A mopping robot has two spinning pads that owners pull off for washing, and each needs a carrier between cloth and drive. Datum is the face that carries the cloth, on the spin axis, heights upward. Below it hangs a cloth 129 mm across and 6 mm thick, with a 37 mm hole, on hook tape glued to that face. Above, the drive's hexagon socket, 6.35 mm across flats, opens at 7.5 mm; a steel screw head lies in it at 19.5 mm, for a 4 x 3 magnet to hold the pad by. Water drips from a fixed nozzle 37.5 mm off the axis and must reach the cloth, not the room. With the pad raised, only 4.5 mm remain between datum and chassis, and 3.5 mm under the water tank's overflow pipe, which ends over the right pad, 37.7 mm off the axis. It turns at 200 rpm with 0.22 N m, at most 0.6, always wet. Two per robot make 600,000 a year.

The low ceiling asks for a flat disc: 2 mm of PC-ABS, with ribs and rim only 1 mm higher, so 3 mm of the 4.5 are used, and 0.5 mm stays free under the overflow pipe. Six radial ribs and the rim stiffen it. Injection moulding makes disc and shaft together.

Water lands 37.5 mm from the axis, so a ring of eighteen 5 mm holes lies there; the hook tape must leave them open. A low dam just outside stops what the spin throws outward.

The middle sinks 3.5 mm through the cloth's hole and stays 2.5 mm clear of the floor. It centres the cloth.

The hexagon shaft is 6.15 mm across flats, 0.2 under the socket, and tapers for easy entry. At 0.6 N m it sees about 16 MPa in torsion, so it needs no metal core. It is cored with a 3 mm hole from below against sinking. The magnet stands 0.2 mm out of its tip, against the screw head. A 10 mm neck joins shaft and disc. With the 3 mm core alone, its wall would be 3.5 mm thick on a 2 mm web and could sink, so the core is 6 mm wide from below up to 5 mm above the datum, which leaves a 2 mm wall.

CAD program (CadQuery, mm):

```python
"""Pad mount. Ribbed disc with a white centre and a hexagon shaft; water from the nozzle runs along a dam and through a ring of holes.

z = 0 lies 4.5 mm below the datum, the face that carries the cloth.
"""

import math
import cadquery as cq

SIDES = (1, -1)  # left, right


def both(*places):
    """Each place on the left, then its mirror image on the right."""
    return [(side * x, y) for x, y in places for side in SIDES]


THIN = 2
DRAFT = 0.6
PADS = both((65, 93))
PAD_R = 64.6
CLOTH_T = 6
PAD_HUB_R = 18
PAD_PRESS = 1.5
PAD_HEX = 6
SPINDLE_D = 11
PAD_MAGNET, KEEPER_Z = (4, 3), 24
NOZZLES = both((92, 67))


def level(z):
    """A horizontal workplane at height z."""
    return cq.Workplane("XY", origin=(0, 0, z))


face, centre, drip = CLOTH_T - PAD_PRESS, 2.5 - PAD_PRESS, math.dist(PADS[0], NOZZLES[0])
top, web, neck = face + THIN, centre + THIN, 11.7

disc = (
    cq.Workplane("XZ")
    .polyline([
        (0, centre), (PAD_HUB_R - 0.2, centre), (PAD_HUB_R, face), (PAD_R - 3, face), (PAD_R - 3.2, top + 1), (PAD_R - 4.8, top + 1), (PAD_R - 5, top),
        (drip + 4.3, top), (drip + 4.2, top + 1), (drip + 3, top + 1), (drip + 2.9, top), (PAD_HUB_R - 2, top), (PAD_HUB_R - 2.2, web), (0, web),
    ])
    .close()
    .revolve(360, (0, 0), (0, 1))
    .edges("<Z")
    .fillet(1)
)

ribs = level(face).polarArray(PAD_R / 2 - 1, 0, 360, 6).rect(PAD_R - 6, 1.2).extrude(top + 1 - face, taper=DRAFT)
hub_ribs = level(face).polarArray(PAD_HUB_R / 2 + 0.5, 0, 360, 6).rect(PAD_HUB_R - 3, 1.2).extrude(web - face, taper=DRAFT)
drip_holes = level(face).polarArray(drip, -90, 360, 18).circle(5 / 2).extrude(top - face)

spindle = level(web).circle((SPINDLE_D - 1) / 2).extrude(neck - web, taper=DRAFT)
hex_corners = (PAD_HEX + 0.15) / math.cos(math.radians(30))
shaft = level(neck).polygon(6, hex_corners).extrude(KEEPER_Z - 0.2 - neck, taper=DRAFT)

core = level(centre).circle(3 / 2).extrude(KEEPER_Z - 5 - centre, taper=DRAFT)  # the shaft is cored from the centre
neck_core = level(centre).circle((SPINDLE_D - 1 - 2 * THIN) / 2).extrude(face + 5 - centre, taper=DRAFT)  # wider in the neck, so that its wall doesn't sink
magnet = level(KEEPER_Z - PAD_MAGNET[1]).circle((PAD_MAGNET[0] + 0.08) / 2).extrude(PAD_MAGNET[1])

result = (
    disc
    .union(ribs)
    .union(hub_ribs)
    .cut(drip_holes)
    .union(spindle)
    .union(shaft)
    .cut(core)
    .cut(neck_core)
    .cut(magnet)
)
```
